Cables of a spraying drone turn a corner inside a metal frame joint. The hole above that corner stays open to the sky and needs a closure.

- Hole: 22 mm diameter, square to a flat top face.
- A notch in the hole's edge reaches 13 mm from its centre and must be covered too.
- A cable guard sits in the hole, 8.4 mm below the face.
- Keeps out rain, spray and the evening's hose-down; there is no pressure behind it.
- Pulled out and put back by hand to reach the cables.
- Stays in under rotor vibration.
- Sun and crop chemicals.
- 1,000 a year.

The plug should go in and out by hand and still seal, which asks for a soft material that grips. It is moulded in TPE, open side down, in a mould that parts under the head.

The spigot is 22.8 mm wide, 0.8 mm over the hole, and holds by its own squeeze. A soft moulding of this size varies by about 0.2 mm either way, so with a spigot only 0.2 mm over the hole the smallest plugs would sit loose and could shake out. At 22.8 mm the smallest plugs still have about 0.6 mm of squeeze. The spigot's last 2 mm taper to 21.4 mm to find the hole. It goes 8 mm deep and stops 0.4 mm above the cable guard.

The head is 27 mm across, because the notch reaches 13 mm from the centre and a narrower head would leave it open. It stands 14 mm high with a rounded top, so fingers can pull it and water runs off.

The inside is hollow, with a wall of about 2.5 mm at the spigot. That lets the spigot give as it enters, and avoids a thick lump that would sink in the mould.

CAD program (build123d, mm):

```python
"""Duct plug. Closes the hole above the cables' corner in a frame joint; z = 0 is the joint's top face."""

from build123d import *

JUNCTION_D = 22


def outline(points, plane=Plane.XY):
    """A polygon's face; a third number rounds that corner."""
    with BuildSketch() as sketch:
        with BuildLine():
            Polyline(*(p[:2] for p in points), close=True)
        make_face()
        for p in points:
            if len(p) > 2:
                fillet(sketch.vertices().sort_by_distance((*p[:2], 0))[0], p[2])
    return plane * sketch.face()


def turned(profile, mode=Mode.ADD):
    """Revolves a profile of (radius, z) about the z axis."""
    revolve(outline(profile, Plane.XZ), Axis.Z, mode=mode)


PLUG_D, PLUG_HIGH, PLUG_DEEP = 27, 14, 8


def plug_skin():
    """The spigot is 0.8 wider than the hole, so that even the smallest moulding grips."""
    with BuildPart() as part:
        turned([(0, -PLUG_DEEP), (JUNCTION_D / 2 - 0.3, -PLUG_DEEP), (JUNCTION_D / 2 + 0.4, -PLUG_DEEP + 2), (JUNCTION_D / 2 + 0.4, 0), (PLUG_D / 2, 0), (PLUG_D / 2 - 1, PLUG_HIGH, 8), (0, PLUG_HIGH)])
    return part.part


with BuildPart() as part:
    add(plug_skin())
    turned([(0, -PLUG_DEEP), (JUNCTION_D / 2 - 2, -PLUG_DEEP), (JUNCTION_D / 2 - 2.4, PLUG_HIGH - 3, 4), (0, PLUG_HIGH - 3)], Mode.SUBTRACT)

result = part.part
```
